- Motor shaft of a robot's elbow. It carries, in line, a frameless motor's rotor, the first belt pinion, a brake hub and an encoder magnet.
- Datum: midway between two frame plates; minus is the motor's side.
- Rotor: 7 mm bore, 18 mm long, from -51 to -33.
- Bearings 8 × 19 × 6 mm, from 23 to 29 on both sides.
- Pinion: 16 teeth, 3GT, for a 15 mm belt, between 5.5 and 21.5.
- Brake hub: 7 mm bore with a flat 3 mm from the axis, 5 mm long, from 30.
- Encoder magnet, 4 × 2 mm, its face at 45.5, read from the end.
- Torque 0.56 N m at peak; 0.5 N m from the brake; about 1,400 rpm.
- Hub and rotor are bonded on. The brake's plate must lift off past the hub.
- 30 a year, dry room.

Everything on this shaft must run true to one axis, so it is one turned piece, 96 mm long, with the pinion hobbed on it. Diameters fall from the pinion toward both ends: 14.5, 10, 8, then 7 mm. Each bearing, the rotor and the hub therefore slide on from their own end.

The 10 mm parts beside the pinion lie under its 12.2 mm tooth root, so the hob runs out freely, and they give the bearings a shoulder.

Strength decides little: 0.56 N m in the 7 mm end is 16 × 560/(π × 7³) = 8.3 MPa. The material follows from the encoder. 303 is practically non-magnetic, so it does not draw off the magnet's field, and it cuts freely.

A pocket 4.1 mm wide and 1.5 deep centres the magnet. One flat from 30 mm to the end drives the brake hub, so the bond does not carry the brake's torque alone.

The model, in CadQuery:

```python
"""J4 rotor shaft."""

import math
import cadquery as cq

EDGE = 0.4
SLIP = 0.04  # off a pilot's diameter
JOURNAL = 0.006  # on a shaft in a bearing (k5)
PITCH, LINE, DEEP, GROOVE, CORNER = 3, 0.38, 1.15, 0.9, 0.3  # 3GT
BELT_MARGIN = 2.5  # from a plate to the nearest teeth
BEARING_D, BEARING_B = 8, 6  # F698
STAND_OUT = 2  # of a rotor's bearings from the plates: the pilots of motor cup and brake
MOTOR_LONG, MOTOR_BORE = 18, 7
CUP_FLOOR = 5
ENCODER_LONG = 7
HUB_D, HUB_FLAT = 7, 3
BRAKE_LONG = 14
MAGNET_D, MAGNET_SUNK = 4, 1.5
GAP, SHEET = 24, 3
PINION, BELT_WIDTH = 16, 15


def polar(r, degrees, centre=(0, 0)):
    return centre[0] + r * math.cos(math.radians(degrees)), centre[1] + r * math.sin(math.radians(degrees))


def heading(a, b):
    return math.degrees(math.atan2(b[1] - a[1], b[0] - a[0]))


def stepped(steps):
    """(r, z) along a turned face given as z, d, z, d, ... z, with its sharp edges broken."""
    zs, rs = steps[::2], [d / 2 for d in steps[1::2]]
    points = []
    for k, r in enumerate(rs):
        low = k == 0 or r - rs[k - 1] > 2 * EDGE
        high = k == len(rs) - 1 or r - rs[k + 1] > 2 * EDGE
        points += [(r - EDGE, zs[k]), (r, zs[k] + EDGE)] if low else [(r, zs[k])]
        points += [(r, zs[k + 1] - EDGE), (r - EDGE, zs[k + 1])] if high else [(r, zs[k + 1])]
    return points


tip = round(PINION * PITCH / (2 * math.pi) - LINE, 2)
root = tip - DEEP
teeth = (GAP - BELT_MARGIN - BELT_WIDTH - 1, GAP - BELT_MARGIN)

plate_face = GAP + SHEET
outer, rotor = plate_face + STAND_OUT, -plate_face - CUP_FLOOR - 1
inner, top = outer - BEARING_B, plate_face + BRAKE_LONG + ENCODER_LONG - 3

steps = [
    rotor - MOTOR_LONG, MOTOR_BORE - SLIP,
    rotor, BEARING_D - 0.5,
    -outer, BEARING_D + JOURNAL,
    -inner, BEARING_D + 2,
    teeth[0], 2 * tip,
    teeth[1], BEARING_D + 2,
    inner, BEARING_D + JOURNAL,
    outer, HUB_D - SLIP,
    top,
]
shaft = (
    cq.Workplane("XZ")
    .polyline(stepped(steps) + [(0, steps[-1]), (0, steps[0])])
    .close()
    .revolve(360, (0, 0, 0), (0, 1, 0))
)

# The round grooves of the pulley; one lies on +x
middle, edge = root + GROOVE, tip - CORNER
half = math.degrees(math.acos((middle ** 2 + edge ** 2 - (GROOVE + CORNER) ** 2) / (2 * middle * edge)))
corner_centre = polar(edge, half)
slope = heading((middle, 0), corner_centre)
flank = polar(GROOVE, slope, (middle, 0))
bend = polar(CORNER, (slope - 180 + half) / 2, corner_centre)
lip = polar(tip, half)

groove = (
    cq.Workplane("XY", origin=(0, 0, teeth[0]))
    .moveTo(*flank)
    .threePointArc((root, 0), (flank[0], -flank[1]))
    .threePointArc((bend[0], -bend[1]), (lip[0], -lip[1]))
    .lineTo(tip + 1, 0)
    .lineTo(*lip)
    .threePointArc(bend, flank)
    .close()
    .extrude(teeth[1] - teeth[0])
)
grooves = (
    cq.Workplane("XY")
    .polarArray(0, 0, 360, PINION)
    .eachpoint(lambda loc: groove.val().moved(loc))
)
shaft = shaft.cut(grooves)

# Flat for the brake hub, from a height to the shaft's end
flat = (
    cq.Workplane("XY", origin=(HUB_FLAT, 0, outer + 1))
    .box(HUB_D - HUB_FLAT, 2 * HUB_D, top - outer - 1, centered=(False, True, False))
)
shaft = shaft.cut(flat)

# Drilled hole for the magnet, with its point
r = (MAGNET_D + 0.1) / 2
drill = (
    cq.Workplane("XZ")
    .polyline([(0, top), (r, top), (r, top - MAGNET_SUNK), (0, top - MAGNET_SUNK - 0.6 * r)])
    .close()
    .revolve(360, (0, 0, 0), (0, 1, 0))
)
result = shaft.cut(drill)
```
